These ribs hold the shape of a UAV's wing ahead of the ailerons. Positions are y behind the leading edge and z above the chord line.
- Section close to NACA 4415, 420 mm chord, with 1 mm plywood skins glued to the rib.
- Main spar: 44.45 mm square, centred at y 120, z 14.5, glued.
- Stringers, 4 × 10 mm on edge, under the upper skin at y 86, 154, 215 and 268, and under the lower at y 164 and 268.
- A 1 mm strip lines the skins round the leading edge.
- The aileron's hinge web, 4 mm thick, has its front face at y 312.2 and is glued to the rib.
- A servo cable runs spanwise near y 183, z 10.
- Ribs stand 190 to 263 mm apart; 480 a year.

What this needs is an accurate outline and many cutouts in a light sheet, and the same glue as the skins. Laser-cut 3 mm birch plywood gives all of that with no tooling, and is sealed after bonding.

The outline stands 1.15 mm inside the wing's surface: the skin plus 0.15 mm for glue. Round the nose it steps back to 2.25 mm to clear the lining strip. It ends square at y 312.2, where the hinge web is glued on. The spar's opening has 0.2 mm of play, so ribs can be threaded along it. Notches 4.2 mm wide let each stringer run through unbroken.

Three round holes, 34, 35.8 and 30 mm, take out weight between the cutouts, and the cable passes through the middle one. There is also a 19.25 mm square opening at y 290. In the ribs further inboard it holds the rear spar; that spar ends where the aileron begins, so here the opening stays empty and only saves weight.

CAD program (FreeCAD, mm):

```python
"""Bay rib. Its outline is worked out in the brief's y and z, then laid flat: the solid's x is the brief's y, its y the brief's z, and its z the thickness."""

import math
import FreeCAD as App
import Part
from FreeCAD import Vector

SIDES = (1, -1)  # upper, lower flank
SEAM = 0.09  # half the glue line between the upper and the lower skin
BOND = 0.15  # glue line round the rib
CHORD = 420
SKIN = 1
EDGE = SKIN + SEAM  # half the trailing edge
WING_FOIL = {1: ((19, 50), (90, 20), (280, 17), (660, None)), -1: ((11, 65), (87, 22), (750, None))}  # close to NACA 4415
AIM = (CHORD, EDGE)
HINGE = 318
SPAR = 44.45
SPAR_AT = (120, 14.5)
REAR_SPAR = 19.05
REAR_SPAR_AT = (290, 12.5)
RIB_T = 3
RIB_HOLES = ((58, 10, 34), (190, 16, 35.8), (245, 15, 30))
STRINGER, STRINGERS_Y = (4, 10), {1: (86, 154, 215, 268), -1: (164, 268)}  # under the upper and the lower skin
NOSE_STRIP_T, NOSE_STRIP_LAP = 1, 5  # behind the leading edge's seam; degrees that it reaches into the lower flank's second arc
SPARS = ((SPAR, SPAR_AT), (REAR_SPAR, REAR_SPAR_AT))
WEB_T = 4
KNUCKLE = 1.8
Z = Vector(0, 0, 1)


def sin(a): return math.sin(math.radians(a))


def cos(a): return math.cos(math.radians(a))


def root_of(f, low, high, steps=30):
    for _ in range(steps):
        middle = (low + high) / 2
        low, high = (low, middle) if f(middle) > 0 else (middle, high)
    return (low + high) / 2


def first(edge): return edge.valueAt(edge.FirstParameter)


def last(edge): return edge.valueAt(edge.LastParameter)


def flank(foil, side, inset=0, until=CHORD):
    """The edges of the upper (1) or lower (-1) flank, from the nose to y = until."""
    def at(r, a):
        return Vector(centre[0] - r * cos(a), side * (centre[1] + r * sin(a)), 0)

    edges, turned, centre, radius = [], 0, (0, SEAM), 0
    for r, angle in foil[side]:
        centre, radius = (centre[0] + (r - radius) * cos(turned), centre[1] - (r - radius) * sin(turned)), r
        if angle is None:  # as far as the straight that leaves it for the aim
            dy, dz = AIM[0] - centre[0], AIM[1] - centre[1]
            angle = 180 - math.degrees(math.atan2(dz, dy) + math.acos(r / math.hypot(dy, dz))) - turned
        edges.append(Part.Arc(*[at(r - inset, turned + angle * k / 2) for k in range(3)]).toShape())
        turned += angle
    start = at(radius - inset, turned)
    run = Vector(AIM[0], side * AIM[1], 0) - at(radius, turned)
    return edges + [Part.makeLine(start, start + run * ((until - start.x) / run.x))]


def flank_at(foil, side, y, inset):
    """Anywhere on a flank, so far under the outside: the point and the flank's angle there."""
    edge = next(e for e in flank(foil, side, inset) if last(e).x >= y)
    t = root_of(lambda t: edge.valueAt(t).x - y, edge.FirstParameter, edge.LastParameter)
    along = edge.tangentAt(t)
    return edge.valueAt(t), math.degrees(math.atan2(along.y, along.x))


def plate(edges, thickness):
    """The prism on a closed outline."""
    return Part.Face(Part.Wire(Part.sortEdges(edges)[0])).extrude(Z * thickness)


def foil_plate(foil, inset, until, thickness):
    upper, lower = [flank(foil, s, inset, until) for s in SIDES]
    ends = [Part.makeLine(first(lower[0]), first(upper[0])), Part.makeLine(last(upper[-1]), last(lower[-1]))]
    return plate(upper + lower + ends, thickness)


def nose_line(inset, more=0):
    """Round the leading edge, from the nose strip's lower end to its upper one, or so many mm further."""
    (top, angle), (second, _) = WING_FOIL[1][0], WING_FOIL[-1][1]
    foil = {
        1: ((top, angle + math.degrees(more / top)),),
        -1: (WING_FOIL[-1][0], (second, NOSE_STRIP_LAP + math.degrees(more / second))),
    }
    upper, lower = [flank(foil, s, inset)[:-1] for s in SIDES]
    return lower[::-1] + [Part.makeLine(first(lower[0]), first(upper[0]))] + upper


def nose_band(outer, inner, more, thickness):
    outside, inside = nose_line(outer, more), nose_line(inner, more)
    ends = [Part.makeLine(last(outside[i]), last(inside[i])) for i in (0, -1)]
    return plate(outside + inside + ends, thickness)


NOSE_STRIP_IN = SKIN + 0.1
end = HINGE - KNUCKLE - WEB_T
t = RIB_T

cutters = [nose_band(0, NOSE_STRIP_IN + NOSE_STRIP_T + BOND, 0.5, t)]
for size, (y, z) in SPARS:
    a = size + 0.2
    cutters.append(Part.makeBox(a, a, t, Vector(y - a / 2, z - a / 2, 0)))
for side, ys in STRINGERS_Y.items():
    for y in ys:
        point, angle = flank_at(WING_FOIL, side, y, SKIN + BOND)
        a, b = STRINGER[0] + 0.2, 2 * STRINGER[1] + 0.2
        slot = Part.makeBox(a, b, t, Vector(-a / 2, -b / 2, 0))
        cutters.append(slot.rotated(Vector(0, 0, 0), Z, angle).translated(point))
for y, z, d in RIB_HOLES:
    cutters.append(Part.makeCylinder(d / 2, t, Vector(y, z, 0)))

result = foil_plate(WING_FOIL, SKIN + BOND, end, t).cut(cutters)
Part.show(result)
```
